We need 200,000 of these a year, one for each side of a toy tank's gearbox. It closes the gear room and carries the outer bearing of the drive wheel. Datum: the output shaft's axis, x rearward, y up on the left side and down on the right, z outward from the tank's middle, in mm.

- Frame: its edge is at z = 16, x = -42.3 to 12.3, y = ±12, with 1.6 mm pilot holes at (-39.6, 0) and (9.4, ±9.1).
- Shaft: 3 mm, in a bush 5 across and 4 long. The wheel's hub begins at z = 33.
- Gear pins: 1.5 mm, at x = -22 and -12, ending at z = 17. The gears on them end at z = 15.3 and 11.8.
- Motors: at x = -30.3. One has its front at y = 5.05, z = 11.2; the other its tail at y = -5.05, z = 9.8.
- Chassis wall: inner face at z = 21.7, with an 8.5 mm opening round the shaft.

A child may push the wheel with 70 N, as far out as z = 42. The inner bush is centred at z = 2.8.

The wheel's push decides the shape. The bush should sit close to the wheel, so a boss 8.2 mm across at its root runs out through the chassis opening to z = 32.7, 0.3 short of the wheel's hub.

With 70 N at z = 42, the outer bush takes 70 × 39.2 / 27.9 = 98 N. Six gussets, 4 mm high, brace the boss and stay under the chassis wall. Where they end, the moment is 98 × 9.2 = 0.9 N m, which gives about 18 MPa, well within moulded ABS.

The plate is 1.5 mm thick. Blind bosses take the gear pins' ends, so two covers shut the pins in without clips, and leave each gear 0.2 mm to its boss. Short posts stop both motors with the same play. Lips on the inside lap the frame's walls. Three 2.3 mm holes clear the screws.

CAD program (build123d, mm):

```python
"""Gearbox cover."""

import math
from build123d import *

WALL = 1.5
DRAFT = 1  # degrees
SCREW_CLEAR = 2.3
TRACK_Y = 34.5
WHEEL_HUB_FROM = -1.5
SHAFT_D = 3
BUSH_D, BUSH_LENGTH = 5, 4  # sintered bush 3 x 5 x 4
BOSS_D, BOSS_Y = 8.2, TRACK_Y + WHEEL_HUB_FROM - 0.3  # what carries the wheels
MODULE = 0.5
STAGES = [(9, 30), (10, 30), (9, 39)]  # 43.3 to 1
CENTRES = [MODULE * (pinion + wheel) / 2 for pinion, wheel in STAGES]
MOTOR_FLATS = 10
MOTOR_LENGTH = 20
MOTOR_FACE = 11.2
SECOND_X = -CENTRES[2]
FIRST_X = SECOND_X - CENTRES[1]
MOTOR_Y = MOTOR_FLATS / 2 + 0.05
MOTOR_ANGLE = 180 - math.degrees(math.asin(MOTOR_Y / CENTRES[0]))
MOTOR_X = FIRST_X + CENTRES[0] * math.cos(math.radians(MOTOR_ANGLE))
BOX_FRONT, BOX_REAR, BOX_HALF_HEIGHT, BOX_HALF_WIDTH, BOX_CORNER = -42.5, 12.5, 12.2, 16, 3
BOX_SCREWS = [(-39.6, 0), (9.4, 9.1), (9.4, -9.1)]
GEAR_PIN = 1.5
GEAR_PIN_LENGTH = 34
GEAR_BOSS_D = 3.5
GEAR_FACE = 2.5
END_PLAY = 0.2
FIRST_WHEEL = 12.8
SECOND_WHEEL = 9.3
GUSSETS, GUSSET_HEIGHT, GUSSET_REACH = 6, 4, 11.4  # round the wheel's boss on each cover


def tan(degrees):
    return math.tan(math.radians(degrees))


def flipped(points):
    return [(x, -y) for x, y in points]


def whole(half):
    """An outline from its +y half."""
    return half + [p for p in flipped(half[::-1]) if p[1]]


def oblong(x0, x1, y0, y1):
    return [(x0, y0), (x1, y0), (x1, y1), (x0, y1)]


def grown(points, by, closed=True):
    """The outline moved outward, with sharp corners; an open line moves to its right."""
    corners = [Vector(p) for p in points]
    area = sum(a.cross(b).Z for a, b in zip(corners, corners[1:] + corners[:1]))
    out, count = [], len(corners)
    for k, p in enumerate(corners):
        sides = [(p - corners[k - 1]) if closed or k else None, (corners[(k + 1) % count] - p) if closed or k < count - 1 else None]
        normals = [Vector(s.Y, -s.X).normalized() for s in sides if s is not None]
        way = (normals[0] + normals[-1]) / (1 + normals[0].dot(normals[-1]))
        q = p + way * (-by if closed and area < 0 else by)
        out.append((q.X, q.Y))
    return out


def ring_of(points):
    return Wire.make_polygon([Vector(p) for p in points])


def skin(*sections):
    """A solid with straight sides through sections of corner points."""
    return Solid.make_loft([ring_of(s) for s in sections], ruled=True)


def prism(points, z0, z1, draft=DRAFT):
    """The outline at z0, narrowing toward z1 by the draft."""
    return skin([(*p, z0) for p in points], [(*p, z1) for p in grown(points, -abs(z1 - z0) * tan(draft))])


def post(x, y, z0, z1, d, draft=DRAFT):
    """A boss or a hole, d across at z0, narrowing toward z1 by the draft."""
    base, height = Plane((x, y, z0), z_dir=(0, 0, z1 - z0)), abs(z1 - z0)
    return Solid.make_cone(d / 2, d / 2 - height * tan(draft), height, base) if draft else Solid.make_cylinder(d / 2, height, base)


def across(profile, y0=-70, y1=70):
    """A side profile, (x, z) corners or a face in the XY plane, drawn out from y0 to y1."""
    face = profile if isinstance(profile, Face) else Face(ring_of(profile))
    return Solid.extrude(Plane.XZ.offset(-y0) * face, (0, y1 - y0, 0))


def turned(profile):
    """A solid of revolution about z, from (radius, z) corners."""
    return Solid.revolve(Plane.XZ * Face(ring_of(profile)), 360, Axis.Z)


def round_about(shape, count, first=0):
    return [shape.rotate(Axis.Z, first + 360 * k / count) for k in range(count)]


def cut(*shapes):
    add(list(shapes), mode=Mode.SUBTRACT)


def common(a, b):
    return Compound(a.intersect(b).solids())


def bore(z0, z1, d, lead=0.25):
    """A hole with a lead-in at z0."""
    way = math.copysign(lead, z1 - z0)
    return turned([(0, z0), (d / 2 + lead, z0), (d / 2, z0 + way), (d / 2, z1), (0, z1)])


def box_outline(inset=0):
    x0, x1, y, c = BOX_FRONT, BOX_REAR, BOX_HALF_HEIGHT, BOX_CORNER
    return grown(whole([(x0, y - 2 * c), (x0 + 2 * c, y), (x1 - c / 2, y), (x1, y - c / 2)]), -inset)


inner, outer = BOX_HALF_WIDTH, BOX_HALF_WIDTH + WALL
with BuildPart() as cover:
    add(prism(box_outline(0.2), inner, outer))
    add(post(0, 0, outer, BOSS_Y, BOSS_D))
    gusset = across([(3, outer), (GUSSET_REACH, outer), (GUSSET_REACH - 0.2, outer + 1.4), (6.5, outer + GUSSET_HEIGHT), (3, outer + GUSSET_HEIGHT)])
    add(round_about(common(gusset, prism(oblong(0, 20, -0.65, 0.65), outer, BOSS_Y)), GUSSETS, 90))
    for side in (-1, 1):  # lips that lap the frame's walls
        add(prism(oblong(-20, -4, side * 9.7, side * 10.8), inner, inner - 1.2, 3))
    add(prism(oblong(10, 11.1, -5.5, 5.5), inner, inner - 1.2, 3))
    add(prism(oblong(MOTOR_X - 5, MOTOR_X - 3.6, MOTOR_Y - 1.6, MOTOR_Y + 2.2), inner, MOTOR_FACE + END_PLAY))  # stops for this side's motor
    add(prism(oblong(MOTOR_X - 2.2, MOTOR_X + 1.4, MOTOR_Y + 3.4, MOTOR_Y + 4.7), inner, MOTOR_FACE + END_PLAY))
    add(post(MOTOR_X - 0.5, -MOTOR_Y, inner, MOTOR_LENGTH - MOTOR_FACE + 1 + END_PLAY, 2.4))  # and for the other's tail
    cut(post(0, 0, inner, BOSS_Y, SHAFT_D + 0.4, -0.5), bore(BOSS_Y, BOSS_Y - BUSH_LENGTH, BUSH_D - 0.06, 0.3))
    for x, wheel_from in ((FIRST_X, FIRST_WHEEL), (SECOND_X, SECOND_WHEEL)):  # blind, so that the two covers shut the gear pins in
        thrust = wheel_from + GEAR_FACE + END_PLAY
        add([post(x, 0, inner, thrust, GEAR_BOSS_D), post(x, 0, outer, outer + 0.8, GEAR_BOSS_D + 0.5, 10)])
        cut(bore(thrust, GEAR_PIN_LENGTH / 2 + 0.3, GEAR_PIN + 0.06, 0.3).moved(Pos(x, 0)))
    cut(*[post(x, y, inner, outer, SCREW_CLEAR, 0) for x, y in BOX_SCREWS])

result = cover.part
```
